- Holds an emergency stop button on the front of a robot's mast, about 1 m above the floor.
- Mast: a closed tube 90 wide with R20 corners, so its front is flat for 50. It has a Ø25 hole; that hole's centre is the datum.
- M4 threads lie behind the mast's wall, 22 above and 22 below the datum.
- Button: Ø16 threaded body, mushroom Ø30, held by a nut 19 across flats and 3 thick.
- Nobody can get a spanner inside the tube.
- Staff hit it with the flat hand; allow 200 N.
- Bare hands touch it; indoor air.
- One per machine, 1,000 a year.

A nut inside a closed tube cannot be held, so the button is tightened into a separate plate on the bench. The plate is then screwed on from outside. The nut measures 22 mm over its corners and passes the mast's 25 mm hole.

The plate is 40 x 60 with R8 corners. It covers the hole by 7.5 mm on each side and stays on the tube's 50 mm flat. The button sits in a 16.2 mm hole, and two 4.5 mm holes take the M4 screws.

At 3 mm thick, 5052 sheet is stiff enough, because a blow presses the plate onto the mast and it spans only the hole. Laser cutting gives the outline and all three holes in one step and needs no tool.

The laser leaves sharp edges, and the plate's front stands 3 mm proud of the mast, where bare hands land. Its outer front edge is therefore chamfered by 0.5 mm all round, after cutting and before painting.

The plate is painted yellow before the button goes in. The ground behind an emergency stop's red mushroom should be yellow (ISO 13850), and near-black paint would miss that.

The part in build123d (millimetres):

```python
"""Stop plate. Takes the mast's stop button on the bench, and is screwed on from outside. Painted yellow.

The origin is the centre of the mast's hole, on the mast's front face; z points out of the mast and y up it."""

import math
from build123d import *

STOP_HOLE = 16.2
STOP_PLATE = (40, 60, 3)
STOP_PLATE_PITCH = 44
STOP_PLATE_BEVEL = 0.5  # breaks the outer front edge, where bare hands land
CLEARANCE = {3: 3.4, 4: 4.5, 5: 5.5, 6: 6.6, 8: 9, 10: 11}
UP = (0, 0, 1)
AHEAD = (1, 0, 0)
HIGH = (Align.CENTER, Align.CENTER, Align.MAX)


def at(x, y, z, way=UP, across=None):
    """A place whose z points along way."""
    return Plane((x, y, z), x_dir=across or ((0, 1, 0) if abs(way[0]) > 0.9 else AHEAD), z_dir=way).location


def level(points, z, way=UP):
    return [at(x, y, z, way) for x, y in points]


def ring(pcd, count, start=0, centre=(0, 0)):
    return [(centre[0] + pcd / 2 * math.cos(a), centre[1] + pcd / 2 * math.sin(a)) for a in (math.radians(start + 360 * k / count) for k in range(count))]


def oblong(length, width, radius, centre=(0, 0)):
    with BuildSketch() as face:
        with Locations(centre):
            RectangleRounded(length, width, radius)
    return face.sketch


def drill(d, places, depth):
    """Holes into the faces at places; a tapped hole has its thread's diameter."""
    with Locations(*places):
        Cylinder(d / 2, depth, align=HIGH, mode=Mode.SUBTRACT)


STOP_PLATE_HOLES = ring(STOP_PLATE_PITCH, 2, 90)

with BuildPart() as plate:
    extrude(oblong(*STOP_PLATE[:2], 8), STOP_PLATE[2])
    chamfer(plate.faces().sort_by(Axis.Z)[-1].edges(), STOP_PLATE_BEVEL)
    drill(STOP_HOLE, [at(0, 0, STOP_PLATE[2])], STOP_PLATE[2])
    drill(CLEARANCE[4], level(STOP_PLATE_HOLES, STOP_PLATE[2]), STOP_PLATE[2])

result = plate.part
```
